A servo motor's stator is a ring of twelve separate teeth, each wound before joining, and this is the sheet that closes a tooth's stack at the rear. The sheets beneath share its outline, still to be set, and push up three studs, 1.42 mm across and 0.25 high, at 27.5 mm from the motor's axis on the tooth's middle line and at 34.7 mm, 6.8 to either side; a ring laid on top pushes matching studs down at the outer two. The teeth stand at 30 degrees round a 43 mm bore, must line up with each other, and are shrunk into a 74 mm housing; each takes about 15 N sideways at peak torque, and 240,000 sheets are needed a year.

The sheet needs plain holes where others would have hollows. At the outer two points a stud comes from each side, and 0.25 + 0.25 fills the 0.5 mm sheet exactly. The holes are 1.4 mm, so the studs grip. Nothing stands proud of the stack.

It is blanked from 0.5 mm electrical steel. The tooth is 6.2 mm wide and spreads to a 9.6 mm shoe at the bore, which leaves openings of about 1.6 mm between teeth. The yoke is 3.4 mm deep at the joints, just over half the tooth's width, because a tooth's flux splits two ways there.

To line the teeth up, one side of the yoke has a round tongue of 1.6 mm and the other a groove of 1.63, both on radius 35.3, so the teeth slide together along the axis. The outside is cut to 74.08 mm for the shrink fit.

The model, in CadQuery:

```python
"""Tooth end lamination."""

import math
import cadquery as cq

SHRINK_FIT = 0.08  # the core in the frame, which grows more as the motor warms
SLIP = 0.03  # on diameter
TEETH = 12
STATOR_D = 74
STATOR_BORE = 43
SHEET = 0.5
TOOTH_W, YOKE_R, SHOE_W, SHOE_TIP_R, SHOE_ROOT_R = 6.2, 32.5, 9.6, 21.9, 23
TONGUE_D, TONGUE_R = 1.6, 35.3
DIMPLE_D = 1.4
YOKE_DIMPLES = [(34.7, 6.8), (34.7, -6.8)]
TOOTH_DIMPLES = [(27.5, 0), *YOKE_DIMPLES]


def polar(radius, angle):
    return radius * math.cos(math.radians(angle)), radius * math.sin(math.radians(angle))


def rise(run, angle):
    return run * math.tan(math.radians(angle))


def both_sides(points):
    """A half outline at +y, and its mirror image."""
    return [*((x, -y) for x, y in points), *reversed(points)]


def disc(diameter, *centres):
    return cq.Workplane("XY").pushPoints(centres).circle(diameter / 2).extrude(SHEET)


half, outside = 180 / TEETH, (STATOR_D + SHRINK_FIT) / 2
ring = cq.Workplane("XY").circle(outside).circle(STATOR_BORE / 2).extrude(SHEET)

result = (
    cq.Workplane("XY")
    .polyline(both_sides([(STATOR_BORE / 4, SHOE_W / 2), (SHOE_TIP_R, SHOE_W / 2), (SHOE_ROOT_R, TOOTH_W / 2), (YOKE_R, TOOTH_W / 2),
                          (YOKE_R, rise(YOKE_R, half)), (STATOR_D, rise(STATOR_D, half))]))
    .close()
    .extrude(SHEET)
    .intersect(ring)
    .union(disc(TONGUE_D, polar(TONGUE_R, half)))
    .cut(disc(TONGUE_D + SLIP, polar(TONGUE_R, -half)))
    .cut(disc(DIMPLE_D, *TOOTH_DIMPLES))
)
```
